This lid closes the slide-in ABS battery case of a toy quadcopter for good, 100,000 a year. Heights are from the case's rim, lengths aft from its nose. The case is 22.6 mm wide at the rim, with walls 0.9 mm thick there and its end wall at 78 mm. Cross walls, their outer faces at 6.35 and 48.65 mm, shut in the cell, and two ribs, 5.9 mm apart over their outsides, run forward from the front one. The cell lies 0.7 mm below the rim, under a foam pad that the lid squeezes. Behind it a springy latch tongue, its top 7.7 mm below the rim, runs from its hinge at 48.65 mm to 71.4 mm and may lift by 5 degrees at most. In the craft, 0.9 mm wide keels hang on the centreline 1.7 mm above the rim, from 40 mm on, and keep the case down. At 23 mm a 2.6 mm post ends at the same height, with a moulding stub of up to 0.5 mm on its tip that must not touch.

Nobody should open a lithium pack, so the lid is ABS like the case and is welded on ultrasonically. Four 1.4 mm pegs drop into corners beside the case's inner walls and hold it in place for the weld. A lid that lay flat on the rim would give the weld no ridge to melt, and would hold poorly. So the underside has a pointed ridge, 0.3 mm high and 0.4 mm wide at its root, along the middle of each side wall's rim; it melts as the lid sinks onto the case.

The plate is 1 mm thick. A ridge on top, 3.2 mm wide and 0.5 mm high, meets the keels with 0.2 mm of play, so the pack slides freely but can't lift off its hooks. The ridge starts only at 27.5 mm; ahead of it the post has 0.7 mm of room, enough for its stub. Underneath, a 1.8 mm pin reaches down to where the tongue stands at 5 degrees, to stop a strong finger from overbending it. It is 5.8 mm long; at 5.7 mm it would end 0.1 mm too high, and the tongue could reach 5.3 degrees. Two windows lie over the latch's space only, so the cell stays covered.

CAD program (build123d, mm):

```python
"""Battery lid, drawn where it lies in the craft: the case's rim is at z = 23.6 and its nose at y = -17.5, with +y aft.

The belly is the craft's underside; here it only trims the lid's end to the case's end wall.
"""

import math
from functools import cache
from build123d import *

WALL = 0.9
PACK_WALL = 1
SEAM = 29.5  # height at which the shells meet
DRAFT, RIB_DRAFT, DEEP_DRAFT = 1.5, 0.7, 0.55
UNDER = 6  # a shell's room runs this far past the seam
NOSE_Y, TAIL_Y, HALF_WIDTH, WAIST_X = -60.5, 62.6, 24.4, 19.7
NOSE_PLAN = [(13, NOSE_Y, 2), (20.6, -52.5, 20)]
TAIL_PLAN = [(24.9, 26.5, 10), (20.2, 60, 5), (0, TAIL_Y, 80)]
BELLY_PLAN = [*NOSE_PLAN, (HALF_WIDTH, -42.7, 6), (HALF_WIDTH, -13, 4), (WAIST_X, -6.8, 0.5), (WAIST_X, 13, 0.5), *TAIL_PLAN]
BELLY_Z, BELLY_EDGE = 13.5, 2.5
BOW_FROM_Y, BOW_ROWS = -28, [(SEAM, 0), (25, 1.9), (20.5, 4.3), (BELLY_Z + BELLY_EDGE, 8)]  # z, how far the nose has drawn back
PEG_D = 1.4
GAP = 0.2
CELL_SIZE, CELL_Y = (20, 40, 7.5), 10  # size 752040 pouch
CELL_FRONT, CELL_REAR, CELL_PLAY = CELL_Y - CELL_SIZE[1] / 2, CELL_Y + CELL_SIZE[1] / 2, 0.25
PAD_SIZE = (14, 30, 1)
FLOOR_Z = BELLY_Z + WALL
CELL_Z = FLOOR_Z + PACK_WALL
LID_Z = CELL_Z + CELL_SIZE[2] + 0.7 * PAD_SIZE[2]
PACK_X, PACK_NOSE_Y, TRAY_WALL = 11.4, -17.5, 1.1
PACK_PLAN = [(7.8, PACK_NOSE_Y, 1), (PACK_X, CELL_FRONT - 1.7, 1), (PACK_X, TAIL_Y + 2, 0)]
RIDGE_WIDTH, RIDGE_HEIGHT, RIDGE_Y = 3.2, 0.5, (10, 56)  # the keels bear on this ridge of the lid; ahead of it there is room for the moulding stub on the post
KEEL_Z = LID_Z + PACK_WALL + RIDGE_HEIGHT + GAP
WELD_WIDTH, WELD_HEIGHT, WELD_Y = 0.4, 0.3, (-11, 59)  # a ridge over each side wall's rim, drawn as moulded: it overlaps the rim here, and melts in the weld
LATCH_ROOT_Y = CELL_REAR + CELL_PLAY + WALL
LATCH_THICKNESS = 1.5
LATCH_LIFT = 5
HOOK_Y = 51
PLUG_GRIP = (6, 4, 3)
CORNERS = [(1, -1), (1, 1), (-1, 1), (-1, -1)]  # front right, rear right, rear left, front left
ON_FLOOR = (Align.CENTER, Align.CENTER, Align.MIN)


def lean(height, angle=DRAFT):
    return height * math.tan(math.radians(angle))


def both(half):
    """A whole plan from its right half."""
    return [*half, *[(-x, y, r) for x, y, r in reversed(half) if x]]


def oblong(width, length, x=0, y=0, r=0):
    return [(x + a * width / 2, y + b * length / 2, r) for a, b in CORNERS]


def strip_of(width, y0, y1, x=0, r=0):
    return oblong(width, y1 - y0, x, (y0 + y1) / 2, r)


def outline(corners, z=0, inset=0):
    """The face within rounded corners at height z, its edges moved in by inset."""
    if sum(a[0] * b[1] - b[0] * a[1] for a, b in zip(corners, corners[1:] + corners[:1])) < 0:
        corners = corners[::-1]
    points, bends = [Vector(x, y, z) for x, y, _ in corners], []
    for k, (_, _, r) in enumerate(corners):
        come, go = (points[k] - points[k - 1]).normalized(), (points[(k + 1) % len(points)] - points[k]).normalized()
        turn = math.atan2(come.cross(go).Z, come.dot(go))
        inward = Vector(0, 0, 1).cross(come + go).normalized()
        corner, secant = points[k] + inward * inset / math.cos(turn / 2), 1 / math.cos(turn / 2)
        r = math.copysign(max(r - inset * math.copysign(1, turn), 0.3), turn) if r else 0
        reach = r * math.tan(turn / 2)
        bends.append((corner - come * reach, corner + inward * r * (secant - 1), corner + go * reach))
    with BuildLine() as rim:
        for before, (start, middle, end) in zip(bends[-1:] + bends, bends):
            Line(before[2], start)
            if (end - start).length > 1e-6:
                ThreePointArc(start, middle, end)
    return Face(Wire(rim.edges()))


def stack(corners, *levels):
    """A plan lofted through (z, inset) levels."""
    with BuildPart() as solid:
        loft([outline(corners, z, inset) for z, inset in levels], ruled=True)
    return solid.part


def drafted(corners, z0, z1, inset=0, angle=RIB_DRAFT):
    """A plan that narrows from z0 to z1; a negative angle widens it."""
    return stack(corners, (z0, inset), (z1, inset + lean(abs(z1 - z0), angle)))


def pin(d, z0, z1, at=(0, 0), angle=RIB_DRAFT):
    """A round of diameter d at z0 that narrows toward z1; a negative angle widens it."""
    radii = [(z0, d / 2), (z1, d / 2 - lean(abs(z1 - z0), angle))]
    (low, r0), (high, r1) = sorted(radii)
    with BuildPart() as solid:
        with Locations((*at, low)):
            Cone(r0, r1, high - low, align=ON_FLOOR) if angle else Cylinder(r0, high - low, align=ON_FLOOR)
    return solid.part


def mirrored(points):
    return [(side * x, y) for x, y in points for side in (1, -1)]


def belly_section(z, back, inset):
    """The belly's plan at z, with its nose drawn back."""
    share = lambda y: max(BOW_FROM_Y - y, 0) / (BOW_FROM_Y - NOSE_Y)
    return outline(both([(x, y + back * share(y), r) for x, y, r in BELLY_PLAN]), z, inset)


@cache
def belly(w):
    knee_z, knee_back = BOW_ROWS[-1][0] + 0.4 * w, BOW_ROWS[-1][1]
    rows = [(SEAM + UNDER * bool(w), -2.2 * bool(w)), *BOW_ROWS[1:-1], (knee_z, knee_back)]
    with BuildPart() as tub:
        loft([belly_section(z, back + 0.25 * w, w + lean(SEAM - z)) for z, back in rows])
        loft([belly_section(knee_z, knee_back + 0.25 * w, w + lean(SEAM - knee_z)), belly_section(BELLY_Z + w, knee_back + 0.3 + 0.25 * w, BELLY_EDGE + 0.3 + 0.4 * w)], ruled=True)
    return tub.part


@cache
def make_battery_lid():
    """Located by four pegs and welded on the case."""
    plan, inset, stop_y = both(PACK_PLAN), lean(LID_Z - FLOOR_Z, DEEP_DRAFT), HOOK_Y + 1
    lifted = FLOOR_Z + LATCH_THICKNESS + lean(stop_y + 0.9 - LATCH_ROOT_Y, LATCH_LIFT)  # the tongue's top under the pin's rear edge
    pegs = [(PACK_X - TRAY_WALL - PEG_D / 2, LATCH_ROOT_Y + PEG_D / 2 + 0.1), (PLUG_GRIP[0] / 2 + PEG_D / 2 + 0.1, CELL_FRONT - CELL_PLAY - WALL - PEG_D / 2 - 0.1)]
    with BuildPart() as lid:
        add(stack(plan, (LID_Z, inset), (LID_Z + 0.6, inset), (LID_Z + PACK_WALL, inset + 0.4)))
        add(belly(PACK_WALL + 0.1), mode=Mode.INTERSECT)
        add([drafted(strip_of(7, LATCH_ROOT_Y + 2.5, stop_y - 3, side * 5.5, 2), LID_Z - 1, KEEL_Z, 0, 0) for side in (1, -1)], mode=Mode.SUBTRACT)  # windows over the latch only
        add(drafted(strip_of(RIDGE_WIDTH, *RIDGE_Y), LID_Z + PACK_WALL, KEEL_Z - GAP, 0, 45))
        add([drafted(strip_of(WELD_WIDTH, *WELD_Y, side * (PACK_X - TRAY_WALL / 2)), LID_Z, LID_Z - WELD_HEIGHT, 0, 32) for side in (1, -1)])  # 32 degrees bring it almost to a point
        add([pin(1.8, lifted, LID_Z, (0, stop_y), -RIB_DRAFT), *[pin(PEG_D, LID_Z, LID_Z - 1.5, at, 6) for at in mirrored(pegs)]])
    return lid.part


result = make_battery_lid()
```
